Inside a crawler's hull, two pinion shafts drive bevel gears on the rear axles. This part carries the shafts' bearings. Datum: the rear axle line at the hull's middle; distances are ahead of it and above it.

- Shafts at 15 left and right, level with the axle line.
- On each, bearings 12 x 21 x 5 at 21.5 to 26.5 and 33.5 to 38.5 ahead. The nearer takes 740 N at peak.
- A plate with both motors is fixed to the front, at 38.5 ahead, and closes the bearing seats. It is 4 thick, and its top is 16.5 above. Its two M3 screws are in the middle, 10.5 below and 12 above; its two 3 mm dowels are 26 to each side and 13 above.
- Hull: bay 60 wide, floor 15 below; ledges 17 above, from 30 to 36 out on each side. Each ledge has a 3 mm dowel at 33 out, 23 ahead, and an M3 thread at 33 out, 31 ahead.
- Crown gears reach 14 ahead; the pinions' hubs, 14 across, reach 20.
- An angle sensor and a connector stand on top, 21 above. The sensor's M3 screw is 17 to the right, seen from the front, and 26 ahead; the connector's two are 7 to each side and 23.5 ahead.
- It must come out upward, and return with the gears in mesh without adjustment.
- 200 a year.

Two bearing lines must stay parallel and keep their distance from the axle, so I mill one block of 6061 and bore both seats in the same set-up.

The block is 18.5 thick and hangs between the ledges from a flange 4 thick. Each 21 mm seat runs in from the front and stops at a lip of 1.4, which catches only the outer ring. The motor plate closes the other end. At 740 N the seat's pressure is 740 / (21 × 5) = 7 MPa.

The flange has two slots, open to the rear. The mount is lowered a little forward, then slid back until the slots' ends meet the ledge dowels. That sets the bevel mesh, and two M3 screws only hold it there.

Two pressed dowels and two M3 threads locate the motor plate. Three M3 threads in the top take the sensor's arm and the connector.

The model, in build123d:

```python
"""Motor mount. Hangs from both ledges, and holds the bearings of both pinion shafts.
Its front is -y, and z points up; the rear axle line lies at y = 93, z = 45. Seen from the front, +x is to the right."""

from build123d import *

PITCH = {3: 0.5, 4: 0.7, 5: 0.8, 6: 1}
CLEARANCE = {3: 3.4, 4: 4.5, 5: 5.5}
THREAD_DEPTH = {3: 6.5, 4: 8, 6: 11.5}  # of a blind hole
LEAD_IN = 0.3
THIN_D = 21
THIN_W = 5
THIN_LIP_D = 18.5
WHEEL_D = 90
TRAIN_MODULE, TRAIN_TEETH, IDLERS = 1, 31, 5  # on each side a row of equal spur gears, packed with grease, takes the drive to the front axle
TRAIN_STEP = TRAIN_MODULE * TRAIN_TEETH
WHEELBASE = (IDLERS + 1) * TRAIN_STEP
AXLE_Y, AXLE_Z = WHEELBASE / 2, WHEEL_D / 2
ROOM_W = 72
LEDGE_Z, LEDGE_X = 62, 33  # ledges along both walls carry the motors
MOTOR_BAY_W = 60
FLOOR_Z = 30
DOWEL_DEPTH = 6.5
DOWEL_PRESS = 0.02
FORK_W = 3.05
MOTOR_X = 15
PINION_BACK = 20
PINION_COLLAR = (26.5, 33.5)
MOUNT_T = PINION_COLLAR[1] + THIN_W - PINION_BACK
MOUNT_LIP = 1.4
MOUNT_BACK = AXLE_Y - PINION_BACK
MOUNT_FRONT = MOUNT_BACK - MOUNT_T
MOUNT_FLANGE_T, MOUNT_FLANGE_L, MOUNT_SCREW_Y, MOUNT_DOWEL_Y = 4, 25, 62, 70
PLATE_SCREWS, PLATE_DOWELS = [(0, 34.5), (0, 57)], [(-26, 58), (26, 58)]  # x and z
SHAFT_KEY = (17, 12)
SENSOR_SCREW_Y = 67
LID_SOCKET_SCREWS = [(-7, 69.5), (7, 69.5)]
X, Y, Z = Vector(1, 0, 0), Vector(0, 1, 0), Vector(0, 0, 1)
SIDES = (-1, 1)
DOWN = (Align.CENTER, Align.CENTER, Align.MAX)


def facing(point, way=Z, x_dir=None):
    """A place whose z points along way; its x points up where it can."""
    return Location(Plane(point, x_dir or (X if abs(way.Z) > 0.9 else Z), way))


def on(points, way=Z):
    return Locations(*[facing(p, way) for p in points])


def block(x, y, z, mode=Mode.ADD):
    with Locations((x[0], y[0], z[0])):
        Box(x[1] - x[0], y[1] - y[0], z[1] - z[0], align=Align.MIN, mode=mode)


def rounded(width, length, radius, z, centre=(0, 0), mode=Mode.ADD):
    """A pad or pocket with round corners, between two heights."""
    with BuildSketch(Plane.XY.offset(z[0])) as outline:
        with Locations(centre):
            RectangleRounded(width, length, radius)
    extrude(outline.sketch, z[1] - z[0], mode=mode)


def bore(d, depth, lead_in=0):
    Cylinder(d / 2, depth, align=DOWN, mode=Mode.SUBTRACT)
    if lead_in:
        Cone(d / 2, d / 2 + lead_in, lead_in, align=DOWN, mode=Mode.SUBTRACT)


def tapped(d, deeper=0):
    """A blind thread; its core is drilled two pitches further."""
    bore(d, THREAD_DEPTH[d] + deeper)
    bore(d - PITCH[d], THREAD_DEPTH[d] + deeper + 2 * PITCH[d])


def dowel_hole(d):
    """Blind and reamed; the drill goes a little deeper."""
    bore(d, DOWEL_DEPTH)
    bore(round(d - 0.2, 1), DOWEL_DEPTH + 0.7)


def forks(dowels, way, z):
    """Slots that open along y; they slide onto the ledges' dowels, and their ends set the mesh."""
    with BuildSketch(Plane.XY.offset(z[0])) as slots:
        with Locations(*[(x, y + way * FORK_W) for x, y in dowels]):
            SlotCenterToCenter(2 * FORK_W, FORK_W, rotation=90)
    extrude(slots.sketch, z[1] - z[0], mode=Mode.SUBTRACT)


MOUNT_SCREWS, MOUNT_DOWELS = ([(s * LEDGE_X, y) for s in SIDES] for y in (MOUNT_SCREW_Y, MOUNT_DOWEL_Y))
MOUNT_TOP = LEDGE_Z + MOUNT_FLANGE_T

with BuildPart() as mount:
    rounded(ROOM_W - 0.4, MOUNT_FLANGE_L, 1, (LEDGE_Z, MOUNT_TOP), (0, MOUNT_BACK - MOUNT_FLANGE_L / 2))
    block((0.1 - MOTOR_BAY_W / 2, MOTOR_BAY_W / 2 - 0.1), (MOUNT_FRONT, MOUNT_BACK), (FLOOR_Z + 1, LEDGE_Z))
    forks(MOUNT_DOWELS, 1, (LEDGE_Z, MOUNT_TOP))
    with on([(s * MOTOR_X, MOUNT_FRONT, AXLE_Z) for s in SIDES], -Y):
        bore(THIN_D, MOUNT_T - MOUNT_LIP, LEAD_IN)
        bore(THIN_LIP_D, MOUNT_T)
    with on([(x, MOUNT_FRONT, z) for x, z in PLATE_SCREWS], -Y):
        tapped(3, deeper=1)
    with on([(x, MOUNT_FRONT, z) for x, z in PLATE_DOWELS], -Y):
        dowel_hole(3 - DOWEL_PRESS)
    with on([(*p, MOUNT_TOP) for p in MOUNT_SCREWS]):
        bore(CLEARANCE[3], MOUNT_FLANGE_T)
    with on([(*p, MOUNT_TOP) for p in [(SHAFT_KEY[0], SENSOR_SCREW_Y), *LID_SOCKET_SCREWS]]):
        tapped(3, deeper=1)

result = mount.part
```
